Behind the suction mouth of a floor robot, a flexible lip keeps dirt from passing under. Heights are above the floor.

- The base plate lies from 5.0 to 6.6 mm. The lip passes through a slit in it, 1.6 mm wide: straight for 64 mm, then turning forwards by 40° at each end, out to 40 mm from the middle. On the plate, the mouth's wall stands 0.9 mm ahead of the slit's centre line.
- Two brushes drop their sweepings up to 36 mm from the middle. These must be led to the mouth, which is 64 mm wide.
- The lip ends 0.5 to 1 mm above the floor.
- A bar 66 mm long and 10.4 mm wide clamps it from above. It is hollow underneath and presses only with its edge, which is 1.3 mm wide all round. The bar's centre line is 4.6 mm behind the slit's, and its edge stops at 7.55 mm.
- Three screw bosses, 5.7 mm across, stand on the bar's centre line at 0 and ±27 mm.
- Grit, hair, damp.
- 200,000 a year.

The lip must bend over anything it meets and spring back, so it is a soft TPE moulding with no stiffener.

The blade is 1.2 mm thick at the root and about 0.9 mm at its tip, which ends 0.85 mm off the floor before the bar presses on it. It follows the whole slit, so the two swept ends reach past the 36 mm where the brushes let go and lead dirt inwards.

A flange on top of the base plate holds it. The flange is 1.2 mm thick and the bar leaves 0.95 mm, so its rear edge and its ends are squeezed by 0.25 mm and, with the bosses standing through it, it can't pull through. The bar's front edge has no plate under it, though: it lies over the slit and pushes the blade down by up to 0.25 mm. A blade moulded to end at 0.6 mm could then hang only 0.35 mm off the floor, 0.15 mm too low. Moulded to end at 0.85 mm, it has its fitted tip 0.6 to 0.85 mm off the floor. Three 6 mm holes drop over the bosses and locate it. Beyond the bar, a narrow strip of flange runs on above the swept ends and keeps them from dropping through the slit. Flange and blade taper from a common face, where the mould parts.

CAD program (CadQuery, mm):

```python
"""Scraper lip. z = 0 is the floor, +y is forward, and the slit's centre line lies at y = 1."""

import math
import cadquery as cq


def polar(radius, degrees, about=(0, 0)):
    return about[0] + radius * math.cos(math.radians(degrees)), about[1] + radius * math.sin(math.radians(degrees))


def lean(height, degrees):
    return height * math.tan(math.radians(degrees))


DRAFT = 0.6
WALL = 1.6
BOSS_D = 5.6
UNDER_Z = 5
FLOOR_Z = UNDER_Z + WALL
NOZZLE_W = 64
LIP_Y = 1
LIP_Z = 0.85  # as moulded; the bar's front edge pushes the blade down by up to 0.25
LIP_T = 1.2
WING_L = 9.5
WING_SWEEP = 40
BAR_Y = -3.6
BAR_W = 66
BAR_D = 10.4
BAR_SCREWS = [(x, BAR_Y) for x in (-27, 0, 27)]


def lip_outline(ahead, behind, longer=0):
    """A band along the lip: straight behind the nozzle, with two wings that reach past the brushes' inner edge and lead their sweepings to the mouth."""
    tip = polar(WING_L + longer, WING_SWEEP, (NOZZLE_W / 2, LIP_Y))
    edge = lambda by: [(NOZZLE_W / 2 - lean(by, WING_SWEEP / 2), LIP_Y + by), polar(by, WING_SWEEP + 90, tip)]
    half = [*edge(ahead), *edge(-behind)[::-1]]
    return [*half, *[(-x, y) for x, y in half[::-1]]]


def lip_band(ahead, behind, z0, z1, angle):
    """The lip's outline at z0, drawn out to z1 and narrowing on the way."""
    inset = lean(abs(z1 - z0), angle)
    start = [cq.Vector(x, y, z0) for x, y in lip_outline(ahead, behind)]
    end = [cq.Vector(x, y, z1) for x, y in lip_outline(ahead - inset, behind - inset, -inset)]
    sides = [
        [a, b, c, d]
        for a, b, c, d in zip(start, start[1:] + start[:1], end[1:] + end[:1], end)
    ]
    faces = [cq.Face.makeFromWires(cq.Wire.makePolygon(points, close=True)) for points in [start, end, *sides]]
    return cq.Workplane(obj=cq.Solid.makeSolid(cq.Shell.makeShell(faces)))


bar = (
    cq.Workplane("XY", origin=(0, BAR_Y - 1, FLOOR_Z))
    .placeSketch(cq.Sketch().rect(BAR_W, BAR_D - 2).vertices().fillet(1))
    .extrude(LIP_T, taper=2)
)
flange = lip_band(LIP_T / 2, 2.5, FLOOR_Z, FLOOR_Z + LIP_T, 2).union(bar)
blade = lip_band(LIP_T / 2, LIP_T / 2, FLOOR_Z, LIP_Z, 1.5)
screw_holes = (
    cq.Workplane("XY", origin=(0, 0, FLOOR_Z))
    .pushPoints(BAR_SCREWS)
    .circle((BOSS_D + 0.4) / 2)
    .extrude(LIP_T, taper=DRAFT)
)

result = flange.union(blade).cut(screw_holes)
```
